In each pole of a breaker a rocking carrier holds the live contact arm at one end and the latch at the other. Sizes are from its pivot when ON: x forward, y up, z from the pole's middle.

- It turns 24° on a 2 mm steel pin, with room from z −7.55 to 3.2.
- It holds two 2 mm pins, pressed in from +z and ending at z −6.14. The arm's is at (−8, 3.3), the latch's at (9.7, −5.4).
- The arm fills z ±0.76, the latch z −1.9 to 0.76.
- The arm's pin is pushed down with 17.4 N, for years, in a warm case near the arc.
- Arm and trip lever both stop against a 2.2 mm round at (−4.7, −0.5). With a spring's leg, they need it from z −0.8 to 6.
- The latch must be stopped after being drawn back 8°, clockwise as seen from +z. Its free end, which meets the stop, is a 4.1 mm round about (9.1, −1.8) when ON.
- It insulates the arm from the latch.
- 400,000 a year.

The carrier stays loaded as long as the breaker is ON, so creep would cost contact force. PPS-GF40 stays stiff in the heat, and it insulates. It is moulded with the pull along the pins, which forms every hole and post without slides.

The body is a 3 mm plate that lies beside arm and latch, so both can be laid on from the open side and pinned. Bending at the pivot is about 10 MPa: 17.4 N × 8 mm on a section of 13.6 mm³.

That load acts about 4 mm beside the plate's middle and tries to tip it. The hub is therefore 10.5 mm long. With a 2.2 mm bore on a 2 mm pin it can tilt about 1 degree; the plate alone could tilt almost 4.

Low bosses set arm and latch at their heights. The pin holes are 1.98 mm, for a press fit.

One long post stops both arm and trip lever and holds the spring's leg. A small peg stops the latch.

CAD program (OpenSCAD, mm):

```openscad
// Carrier.

$fn = 96;

DRAFT = 0.6;
PLAY = 0.1;
RUN = 0.1;
PIVOT = [42.5, 34];
ARM_PIN = [34.5, 37.3];
LATCH_PIN = [52.2, 28.6];
LINK_END = [51.6, 32.2];
PIN_D = 2;
PIN_L = 7;
HUB_R = 2.2;
HUB_Z = 7.4;
LATCH_R = 2.05;
LATCH_BACK = 8;
CARRIER_Z = [-5.7, -2.7];
TRIP_Z = [3.2, 5];
POST = [-4.7, -0.5];  // on the carrier: stop of contact arm and trip lever
POST_R = 1.1;
ARM_T = 1.52;
PEG_R = 0.8;
ROOT = 1;  // depth to which bosses and pegs reach into the plate

function polar(r, angle, centre = [0, 0]) = centre + r * [cos(angle), sin(angle)];
function heading(a, b) = atan2(b.y - a.y, b.x - a.x);

module disc(centre, r) {
    translate(centre) circle(r);
}

// A face with round ends about a and b.
module bar(a, b, r) {
    translate(a) rotate(heading(a, b)) hull() {
        circle(r);
        translate([norm(b - a), 0]) circle(r);
    }
}

// A round boss from z0 to z1, narrowing toward z1 by the draft.
module prism(centre, r, z0, z1, lean = DRAFT) {
    h = abs(z1 - z0);
    translate([centre.x, centre.y, z0])
        rotate([z1 < z0 ? 180 : 0, 0, 0])
            translate([0, 0, -ROOT])
                cylinder(h = h + ROOT, r1 = r + ROOT * tan(lean), r2 = r - h * tan(lean));
}

module slab(centre, r, z0, z1) {
    prism(centre, r, z0, z1, 0);
}

arm = ARM_PIN - PIVOT;
latch = LATCH_PIN - PIVOT;
way = heading(LATCH_PIN, LINK_END) - LATCH_BACK;
elbow = [9.2, -1.2];
low = CARRIER_Z[0];
top = CARRIER_Z[1];
// stops the latch as it is drawn back
rest = polar(LATCH_R + PEG_R, way - 90, polar(norm(LINK_END - LATCH_PIN), way, latch));

module carrier() {
    difference() {
        union() {
            translate([0, 0, low]) linear_extrude(top - low) {
                bar([0, 0], arm, 2.7);
                bar([0, 0], elbow, 2.3);
                bar(elbow, latch, 2.3);
                bar(elbow, rest, 1);
                disc(POST, 1.7);
            }

            prism([0, 0], HUB_R, top, TRIP_Z[0] - PLAY);
            prism([0, 0], HUB_R, low, -HUB_Z);
            prism(POST, POST_R + 0.05, top, 6.6);

            slab(arm, 2.2, top, -ARM_T / 2 - PLAY);
            slab(latch, 2.1, top, -2);
            slab(rest, PEG_R, top, -0.2);

            for (p = [arm, latch])
                slab(p, 2.2, low, ARM_T / 2 + PLAY - PIN_L);
        }

        slab([0, 0], PIN_D / 2 + RUN, -10, 10);
        for (p = [arm, latch])
            slab(p, PIN_D / 2 - 0.01, -10, 10);
    }
}

carrier();
```
